Wanted: the tubular shade of a two-bulb desk lamp, 3,000 a year. Datum is the middle of its axis.

- Bulbs 25 mm thick lie on the axis, one each way, ending 153 mm out. Each must come out 25 mm endways, then leave through the light opening. So must a 29.5 mm wide switch cover.
- A 10 mm stem enters at the middle, 90° round from the opening. The washer under the shade there is hollowed to a 24.5 mm radius. Inside, a bare aluminium saddle, 36 mm along the shade and 18 mm wide, is clamped against it round the stem. The lamp runs on 230 V, and the shade must be earthed through this saddle.
- The wired holder bracket slides in from one end and needs a 45 mm bore.
- Each end gets a cap. Its collar has a 49.3 mm bore, 190.1 to 191.9 mm out; beyond it the hollow rim widens to 54 mm across at 194.4 mm. The dome inside allows the shade to reach 196 mm. Caps must not come off by hand.

The bulbs give off 50 W. Weight matters: 100 g here loads the arm's hinge with 0.33 N m, and about 1 N m is in hand.

Weight decides the material. In 1 mm aluminium 5052 the shade weighs 0.12 kg; in steel it would be 0.36 kg and take 0.8 N m of the hinge's reserve.

It is a rolled C, 49 mm outside and 47 mm inside. The opening spans 80°, 30.2 mm at its narrowest, which passes bulb and cover. The length of 392 mm leaves 18 mm beyond a withdrawn bulb.

Each end has three tabs, 14° or about 6 mm wide, freed by slits. Once a cap is on, they are bent out 35° into its hollow rim and hold it without screws; epoxy keeps it from turning.

Outline and slits are laser-cut in the flat blank, whose edges are brushed round. The 10.2 mm stem hole is drilled in a jig after rolling. Paint is black outside and white inside, to throw the light out. The 36 x 18 mm under the saddle, round the stem hole, is masked and stays bare: paint there would cut the shade off from earth.

CAD program (FreeCAD, mm):

```python
"""Shade. A rolled C, with three tabs slit in each end. Once the caps are on, the tabs are bent out into their hollow rims."""

from math import cos, radians, sin, sqrt, tan
import FreeCAD as App
import Part
from FreeCAD import Vector

THREAD = 10
SHADE_R, SHADE_T, SHADE_L, SLOT_ANGLE = 24.5, 1, 392, 80
ROLL_START, ROLL_ANGLE = SLOT_ANGLE / 2 - 90, 360 - SLOT_ANGLE
STEM_PLAY = 0.1
STAKES, STAKE_ARC, SLIT_ARC, STAKE_BEND, STAKE_L = (-20, 90, 200), 14, 2.5, 35, 2.8   # tabs in the caps, from +y toward +z
CAP_D, CAP_T, CAP_H, CAP_PLAY = 55, 0.5, 8, 0.15
DOME_R, DOME_ANGLE, RIM_R, RIM_RETURN = 30, 23, 1.25, 5
CAP_FLAT = (CAP_D - CAP_T) / 2 - RIM_R - (DOME_R - RIM_R) * sin(radians(DOME_ANGLE))
CAP_X = SHADE_L / 2 + CAP_T / 2 + DOME_R - sqrt((DOME_R - CAP_T / 2) ** 2 - (SHADE_R - CAP_FLAT) ** 2)   # the dome lies on the shade's end

ORIGIN, X_AXIS = Vector(0, 0, 0), Vector(1, 0, 0)


def neck_height():
    """Height in the cap where its rim's return has turned into the straight collar."""
    collar = SHADE_R + CAP_PLAY + CAP_T / 2
    back = radians(RIM_RETURN)
    rim_x = (CAP_D - CAP_T) / 2 - RIM_R
    rim_y = CAP_T / 2 + DOME_R - (DOME_R - RIM_R) * cos(radians(DOME_ANGLE))
    run = rim_x + RIM_R * sin(back) - collar - RIM_R * (1 - sin(back))
    return rim_y + 2 * RIM_R * cos(back) + run * tan(back)


def stake_root():
    """Where the shade's tabs begin, 0.2 mm short of the outer end of the cap's collar."""
    return CAP_X - neck_height() - CAP_PLAY / tan(radians(STAKE_BEND))


root = stake_root()
bend_r = RIM_R + (CAP_T + SHADE_T) / 2


def bend_point(r, angle):
    """Point on the tab's bend, at radius r from the bend's centre."""
    a = radians(angle)
    return Vector(root + r * sin(a), SHADE_R - SHADE_T / 2 + bend_r - r * cos(a), 0)


shade = (
    Part.makePlane(SHADE_L, SHADE_T, Vector(-SHADE_L / 2, SHADE_R - SHADE_T, 0))
    .revolve(ORIGIN, X_AXIS, ROLL_ANGLE)
    .rotated(ORIGIN, X_AXIS, ROLL_START)
)
stem_hole = Part.makeCylinder(THREAD / 2 + STEM_PLAY, SHADE_R / 2, Vector(0, SHADE_R, 0), Vector(0, -1, 0))
shade = shade.cut(stem_hole)

slit = (
    Part.makePlane(CAP_H, 4 * SHADE_T, Vector(root, SHADE_R - 2 * SHADE_T, 0))
    .revolve(ORIGIN, X_AXIS, STAKE_ARC + 2 * SLIT_ARC)
)
outer_r, inner_r = bend_r + SHADE_T / 2, bend_r - SHADE_T / 2
outer_root, outer_mid, outer_end = [bend_point(outer_r, a) for a in (0, STAKE_BEND / 2, STAKE_BEND)]
inner_root, inner_mid, inner_end = [bend_point(inner_r, a) for a in (0, STAKE_BEND / 2, STAKE_BEND)]
straight = Vector(STAKE_L * cos(radians(STAKE_BEND)), STAKE_L * sin(radians(STAKE_BEND)), 0)
profile = Part.Wire([
    Part.Arc(outer_root, outer_mid, outer_end).toShape(),
    Part.makeLine(outer_end, outer_end + straight),
    Part.makeLine(outer_end + straight, inner_end + straight),
    Part.makeLine(inner_end + straight, inner_end),
    Part.Arc(inner_end, inner_mid, inner_root).toShape(),
    Part.makeLine(inner_root, outer_root),
])
stake = Part.Face(profile).revolve(ORIGIN, X_AXIS, STAKE_ARC)

for angle in [angle - STAKE_ARC / 2 for angle in STAKES]:
    for cutter, tab in [(slit, stake), (slit.mirror(ORIGIN, X_AXIS), stake.mirror(ORIGIN, X_AXIS))]:
        shade = shade.cut(cutter.rotated(ORIGIN, X_AXIS, angle - SLIT_ARC))
        shade = shade.fuse(tab.rotated(ORIGIN, X_AXIS, angle))

result = shade.removeSplitter()
Part.show(result)
```
